The sandal of our walking aid has an open front, and patients who drag a foot will knock their toes. Close it with a low guard.

It stands in the sole's cup, a recess 13 mm deep with a soft foam wall. Measure from the middle of the cup's front wall, on its inner face. The front is 90 mm wide between projected corners, the corners have a 13 mm radius, and each side opens outward by 10° towards the heel. The insole's edge stands 3.5 mm in from the cup's wall, and the foot rests 9 mm above the cup's floor. The first foot strap starts 45.5 mm behind the datum.

Cover the toes to at least 15 mm above the foot's rest. The guard must give when a long toe presses on it. Indoor floors, 80 pieces a year, same piece for either foot.

A hard guard would bruise a toe that presses on it, so the cap is padded fabric, 3 mm thick. That fills the 3.5 mm between cup wall and insole with half a millimetre to spare.

It is a plain strip, 26 mm high and 168 mm long, cut flat and formed over the last. The lower 13 mm stand in the cup, where the whole outer face can be cemented to the wall. The upper 13 mm stand free. With the foot 9 mm above the cup's floor, the toes are covered to 26 − 9 = 17 mm.

The strip follows the cup's front, turns both corners on an 11.5 mm mid-line radius, and runs about 34 mm back along each side. It ends about 1 mm ahead of the first strap, so the side is closed without a lap that could rub. Being symmetrical, it fits left and right.

The part in build123d (millimetres):

```python
"""Toe cap. The origin is the middle of one rear end of the strip, not the cup's front wall: x runs forward along that side, y across the strip's height, z in toward the other side."""

import math
from build123d import *

SIDES = (1, -1)  # the strip's inner and outer face
BALL_HALF = 56
ARCH_FLARE = 30
TOE_L = 48
TOE_TAPER = 10
UPPER_T = 3
SOLE_R = 16
CUP_WALL = 3


def run_of(step):
    return step[0] * math.radians(abs(step[1])) if isinstance(step, tuple) else step


def length_of(path):
    return sum(map(run_of, path))


def station(path, s):
    """The frame at length s along a path of straights and (radius, angle) bends, which starts along x and bends toward z."""
    frame = Location()
    for step in path:
        run = min(s, run_of(step))
        if isinstance(step, tuple):
            radius = math.copysign(step[0], step[1])
            frame = frame * Pos(0, 0, radius) * Rot(0, -math.degrees(run / radius), 0) * Pos(0, 0, -radius)
        else:
            frame = frame * Pos(run, 0, 0)
        s -= run
    return frame


def edge_slope(rows, k, i):
    """An edge leaves a parallel stretch without a kink."""
    before, here, after = rows[max(k - 1, 0)], rows[k], rows[min(k + 1, len(rows) - 1)]
    parallel = any(row is not here and row[i] == here[i] for row in (before, after))
    return 0 if parallel else (after[i] - before[i]) / (after[0] - before[0])


def edges_at(rows, s):
    """Both edges of a strip at length s, on smooth curves through rows of (s, edge, edge)."""
    k = max([0] + [i for i, row in enumerate(rows[:-1]) if row[0] <= s])
    a, b = rows[k], rows[k + 1]
    h = b[0] - a[0]
    t = (s - a[0]) / h
    return [(1 + 2 * t) * (1 - t) ** 2 * a[i] + t * t * (3 - 2 * t) * b[i] + h * t * (1 - t) * ((1 - t) * edge_slope(rows, k, i) - t * edge_slope(rows, k + 1, i)) for i in (1, 2)]


TOE_HALF = BALL_HALF - TOE_L * math.tan(math.radians(TOE_TAPER))
UPPER_INSET = CUP_WALL + UPPER_T / 2
TOE_R = SOLE_R - UPPER_INSET
TOE_CAP_H = 26
FLARE_SET, TAPER_SET, TOE_SET = (SOLE_R * math.tan(math.radians(angle / 2)) for angle in (ARCH_FLARE, TOE_TAPER, 90 - TOE_TAPER))
TOE_SIDE = [TOE_L / math.cos(math.radians(TOE_TAPER)) - TAPER_SET - TOE_SET, (TOE_R, 90 - TOE_TAPER)]
TOE_PATH = [*TOE_SIDE, 2 * (TOE_HALF - TOE_SET), *TOE_SIDE[::-1]]
path = TOE_PATH
thickness = UPPER_T
width = TOE_CAP_H

ends = [length_of(path[:k]) for k in range(len(path) + 1)]
with BuildPart() as part:
    if isinstance(width, list):
        for step, a, b in zip(path, ends, ends[1:]):
            count = max(6, round((b - a) / 8), round(abs(step[1]) / 12) if isinstance(step, tuple) else 0)
            cuts = [(station(path, s), *edges_at(width, s)) for s in (a + (b - a) * k / count for k in range(count + 1))]
            loft([Face(Wire.make_polygon([(at * Pos(0, y, z * thickness / 2)).position for y, z in ((lo, -1), (hi, -1), (hi, 1), (lo, 1))])) for at, lo, hi in cuts])
    else:
        spot = lambda s, side: tuple((station(path, s) * Pos(0, 0, side * thickness / 2)).position)[::2]
        with BuildSketch(Plane.XZ):
            with BuildLine():
                for step, a, b in zip(path, ends, ends[1:]):
                    for side in SIDES:
                        if isinstance(step, tuple):
                            ThreePointArc(spot(a, side), spot((a + b) / 2, side), spot(b, side))
                        else:
                            Line(spot(a, side), spot(b, side))
                for s in (0, ends[-1]):
                    Line(spot(s, 1), spot(s, -1))
            make_face()
        extrude(amount=width / 2, both=True)

result = part.part
```
